Two angular contact bearings in a robot's vertical axis have to be clamped in their housing by their outer rings. All distances run from the outer face of the bearing pair. The bearings are 26 mm in diameter, and their outer ring offers a flat from 22 to 26 mm. The housing is threaded M28 x 1 from 2 mm onward and ends at 9 mm; this part may not stand out of it, since a plate lies on its face. A shaft nut, 16 mm across flats, turns inside this part from 3 to 11 mm. An M3 set screw in the housing presses on this part's thread at 5.5 mm. The ball screw pushes with 540 N at most. The part is tightened from the open end, past the nut. It works in a closed, dry housing. We need 400 a year.

A nut turns in the middle, so this has to be a ring with a clear way through. The nut is 18.5 mm across its corners; a 20 mm bore clears it and still leaves metal behind the bearing's flat.

The nose is 25.6 mm in diameter and 2.5 mm long. It passes the unthreaded 2 mm and touches only the outer ring. The contact from 22 to about 25.4 mm is 127 mm², so 540 N press with 4 MPa. A 45° cone leads from the nose to the M28 x 1 thread. The set screw at 5.5 mm meets full thread.

The ring is 8 mm long and ends 1 mm inside the housing. Two slots, 3 mm wide and 1.5 mm deep, take a tubular spanner that passes over the shaft nut.

It is turned from free-cutting steel, which cuts a clean fine thread and is ample for this load.

The model, in build123d:

```python
"""Medium bearing ring."""

from types import SimpleNamespace as Sizes
from build123d import *

def both(*sizes):
    return [side * size for size in sizes for side in (-1, 1)]


DRIVE_12 = Sizes(size="Small", free_size="Small", d=12, root=10.2, journal=8, end=6, fixed=(8, 22, 7), free=(8, 22, 7), clip=(7.6, 10.5, 0.8), lock_nut=(14, 6.5),
                 shoulder=3, shoulder_d=18, ring=24, ring_bore=17.5, spacer_d=12, coupling=(19, 20), hub_screw=(2, 6, 6.5), coupling_room=26,
                 nut_d=22, nut_l=30, flange=(36, 30, 26, 6), nut_holes=(11.5, 9.5), nut_screw=3)
DRIVE_12_BELT = Sizes(**vars(DRIVE_12) | dict(size="Medium", journal=10, end=8, fixed=(10, 26, 8), lock_nut=(16, 8), shoulder_d=21, ring=28, ring_bore=20, spacer_d=14.5))
RING_L = 8
RING_NOSE = 2.5
RING_SLOT = 3
RING_SLOT_DEPTH = 1.5


def block(xs, ys, zs, mode=Mode.ADD):
    with Locations((min(xs), min(ys), min(zs))):
        Box(max(xs) - min(xs), max(ys) - min(ys), max(zs) - min(zs), align=Align.MIN, mode=mode)


def turned(points, plane=Plane.XZ, mode=Mode.ADD):
    """Revolves an outline of (radius, height) points about the plane's second axis."""
    with BuildSketch(plane) as outline:
        Polygon(*points, align=None)
    revolve(outline.sketch, Axis(plane.origin, plane.y_dir), mode=mode)


def ring_nose(d):
    return d.fixed[1] - 0.4


d = DRIVE_12_BELT

bore, nose, thread = d.ring_bore / 2, ring_nose(d) / 2, d.ring / 2
with BuildPart() as ring:
    turned([(bore, 0), (nose, 0), (nose, RING_NOSE), (thread, RING_NOSE + thread - nose), (thread, RING_L), (bore, RING_L)])
    block(both(thread), both(RING_SLOT / 2), (RING_L - RING_SLOT_DEPTH, RING_L), Mode.SUBTRACT)

result = ring.part
```
